Two grippers are to stand back to back on a swinging flange, with their fingertips, 96 mm from the gripper bases, inside a 360 mm circle. Each base is 63 × 42 mm, with four M4 screws on 52 × 32 mm and two 3 mm dowels at opposite corners of 54 × 12 mm, and a spring housing 44 mm wide stands 21.5 mm behind it; the 55 mm flange has four M6 on a 43 mm circle, 30° either side of the grippers' line, a 5 mm dowel on that circle and line, and a 24.9 mm shaft end that projects 4 mm and brings four air passages on a 12 mm square. Round the shaft end a circlip lies on the flange, 1.2 mm thick and within a 33 mm circle. The swivel's housing starts 11 mm behind the flange's face, and the open jaws reach toward it, 48.1 mm from the middle of the gripper base. The air has to reach four M5 hose fittings, 10 mm wide, on the outer face, and four 3 mm sensor leads need gripping there; 29 Nm, coolant, 200 a year.

The spring housings decide the shape. I sink them into 45 mm wide notches at both ends of a 129 × 63 × 42 mm block, which leaves an H. The gripper bases then sit 64.5 mm from the axis and the tips at 160.5 mm, inside the 180 mm allowed.

The block seats on the flange alone. Its pilot is 4.3 mm deep, so 0.3 mm stays open above the shaft end, and four O-rings in face seats bridge that gap. Otherwise two faces would compete for contact. A recess 33.5 mm wide and 1.6 mm deep clears the circlip.

The seat is the end of an 8 mm boss, which makes the piece 71 mm deep in all. With it the open jaws pass the swivel's housing 31.5 + 8 + 11 − 48.1 = 2.4 mm clear; without it they would strike.

Each air passage is drilled from both sides. The holes start on a 12 mm square at the shaft and on a 14 mm square outside, to give the fittings room, and still meet in the middle. A 9 mm bore takes the leads, with an 11 mm seat for a rubber bush. The piece is milled from 6061 bar and anodised black.

The model, in FreeCAD:

```python
"""Adapter, about the middle of its block: x toward the grippers, y along the swing axis toward the flange, which it meets at y = ADAPTER_BACK.

FLANGE_FACE and PINION_FRONT, the shaft's end, are measured along y from the front of the swivel's housing.
"""

from math import cos, radians, sin, tan

import FreeCAD as App
import Part
from FreeCAD import Vector

BOTH = (1, -1)
NORTH = Vector(0, 1, 0)
SOUTH = Vector(0, -1, 0)
COARSE = {3: 0.5, 4: 0.7, 5: 0.8, 6: 1.0, 8: 1.25}
REAM_STOCK, REAM_RUNOUT = 0.2, 0.6
DOWEL_FIT = 0.02  # a dowel's seat is reamed this much under size, the hole that slips over it this much over
EDGE = 0.3  # lead-in of small seats


def holes(at, way, d, depth, reamed=False, thread=0, tap=0, seat=(0, 0), sink=0, pointed=False):
    """Cutters for like holes: their mouths, the way into the piece, and their sizes.

    seat is a counterbore: diameter, depth.
    sink is the diameter of a 90 degree countersink or lead-in.
    pointed: the drill's 140 degree point lies open in another passage.
    """
    steps = [(d, depth), (thread, tap), seat]
    if reamed:
        steps.append((round(d - REAM_STOCK, 1), depth + REAM_RUNOUT))
    cutters = []
    for p in at:
        mouth = Vector(*p)
        for step_d, step_depth in steps:
            if step_d:
                cutters.append(Part.makeCylinder(step_d / 2, step_depth, mouth, way))
        if pointed:
            cutters.append(Part.makeCone(d / 2, 0, d / 2 * tan(radians(20)), mouth + way * depth, way))
        if sink:
            cutters.append(Part.makeCone(sink / 2, d / 2, (sink - d) / 2, mouth, way))
    return cutters


def tapped(at, way, thread, tap, depth, **more):
    """Cutters for tapped holes."""
    return holes(at, way, round(thread - COARSE[thread], 1), depth, thread=thread, tap=tap, **more)


def polar(radius, angle):
    return radius * cos(radians(angle)), radius * sin(radians(angle))


def corners(x, y):
    return [(x, y), (-x, y), (-x, -y), (x, -y)]


def at_y(points, y):
    return [(x, y, z) for x, z in points]


RING_SEAT = 1.15
FLANGE_D = 55
FLANGE_FACE = -11
PINION_FRONT = -15
NOSE_D = 24.9
CABLE_BORE_D = 9
PASSAGE_XY = 6
PASSAGES = [(s * PASSAGE_XY, t * PASSAGE_XY) for t in BOTH for s in BOTH]
FLANGE_PCD = 43  # output flange: four M6, a 25 pilot and a 5 dowel
FLANGE_SCREWS = corners(*polar(FLANGE_PCD / 2, 30))
BASE_L = 63
GRIP_W = 42
CUP_L = 44
CUP_BOTTOM = -21.5
MOUNT_X = 26
MOUNT_Y = 16
BASE_DOWELS = [(s * 27, s * 6) for s in BOTH]
SEAT_X, ADAPTER_BOSS_L = 64.5, 8
ADAPTER_BACK = BASE_L / 2 + ADAPTER_BOSS_L
NOTCH_W, NOTCH_X = CUP_L + 1, SEAT_X + CUP_BOTTOM - 0.5
PILOT_GAP = 0.3  # the adapter seats on the flange alone, and its face seals bridge this gap to the pinion's end
PILOT_D, PILOT_DEPTH, CLIP_ROOM = NOSE_D + 0.02, FLANGE_FACE - PINION_FRONT + PILOT_GAP, (33.5, 1.6)
BUSH_D, BUSH_L = 11, 8  # a rubber bush grips the leads in the adapter's mouth
BANJO_XY = 7
ADAPTER_PILOT = holes([(0, ADAPTER_BACK - CLIP_ROOM[1], 0)], SOUTH, PILOT_D, PILOT_DEPTH - CLIP_ROOM[1], sink=PILOT_D + 2 * EDGE)
ADAPTER_FEEDS = holes(at_y(PASSAGES, ADAPTER_BACK - PILOT_DEPTH), SOUTH, 3.3, 30, seat=(7, RING_SEAT - PILOT_GAP))
ADAPTER_PORTS = tapped(at_y(corners(BANJO_XY, BANJO_XY), -BASE_L / 2), NORTH, 5, 6, 41, pointed=True)
ADAPTER_CABLE_BORE = holes([(0, -BASE_L / 2, 0)], NORTH, CABLE_BORE_D, BASE_L / 2 + ADAPTER_BACK - PILOT_DEPTH, seat=(BUSH_D, BUSH_L))
ADAPTER_HOLES = holes(at_y(FLANGE_SCREWS, -BASE_L / 2), NORTH, 6.6, BASE_L / 2 + ADAPTER_BACK, seat=(11, 27))
ADAPTER_DOWEL = holes([(FLANGE_PCD / 2, ADAPTER_BACK, 0)], SOUTH, 5 + DOWEL_FIT, 6.5, reamed=True, sink=5.6)
SEAT_TAPS = [tapped([(s * SEAT_X, y, z) for y, z in corners(MOUNT_X, MOUNT_Y)], Vector(-s, 0, 0), 4, 9, 11) for s in BOTH]
SEAT_DOWELS = [holes([(s * SEAT_X, -x, -s * y) for x, y in BASE_DOWELS], Vector(-s, 0, 0), 3 - DOWEL_FIT, 5, reamed=True) for s in BOTH]


def drill(part, *tables):
    """Cuts tables of holes into the part."""
    for cutters in tables:
        for cutter in cutters:
            part = part.cut(cutter)
    return part


# block, notched at both ends
outline = [
    (SEAT_X, BASE_L / 2), (-SEAT_X, BASE_L / 2),
    (-SEAT_X, NOTCH_W / 2), (-NOTCH_X, NOTCH_W / 2), (-NOTCH_X, -NOTCH_W / 2), (-SEAT_X, -NOTCH_W / 2),
    (-SEAT_X, -BASE_L / 2), (SEAT_X, -BASE_L / 2),
    (SEAT_X, -NOTCH_W / 2), (NOTCH_X, -NOTCH_W / 2), (NOTCH_X, NOTCH_W / 2), (SEAT_X, NOTCH_W / 2),
]
points = [Vector(x, y, -GRIP_W / 2) for x, y in outline]
block = Part.Face(Part.makePolygon(points + points[:1])).extrude(Vector(0, 0, GRIP_W))

# round boss toward the flange, cut flat to the block's height
boss = Part.makeCylinder(FLANGE_D / 2, ADAPTER_BOSS_L, Vector(0, BASE_L / 2, 0), NORTH)
boss = boss.common(Part.makeBox(2 * FLANGE_D, ADAPTER_BOSS_L, GRIP_W, Vector(-FLANGE_D, BASE_L / 2, -GRIP_W / 2)))

part = block.fuse(boss).removeSplitter()
part = part.cut(Part.makeCylinder(CLIP_ROOM[0] / 2, CLIP_ROOM[1], Vector(0, ADAPTER_BACK, 0), SOUTH))
part = drill(part, ADAPTER_PILOT)
part = drill(part, ADAPTER_FEEDS, ADAPTER_PORTS, ADAPTER_CABLE_BORE, ADAPTER_HOLES, ADAPTER_DOWEL, *SEAT_TAPS, *SEAT_DOWELS)

result = part.removeSplitter()
Part.show(result)
```
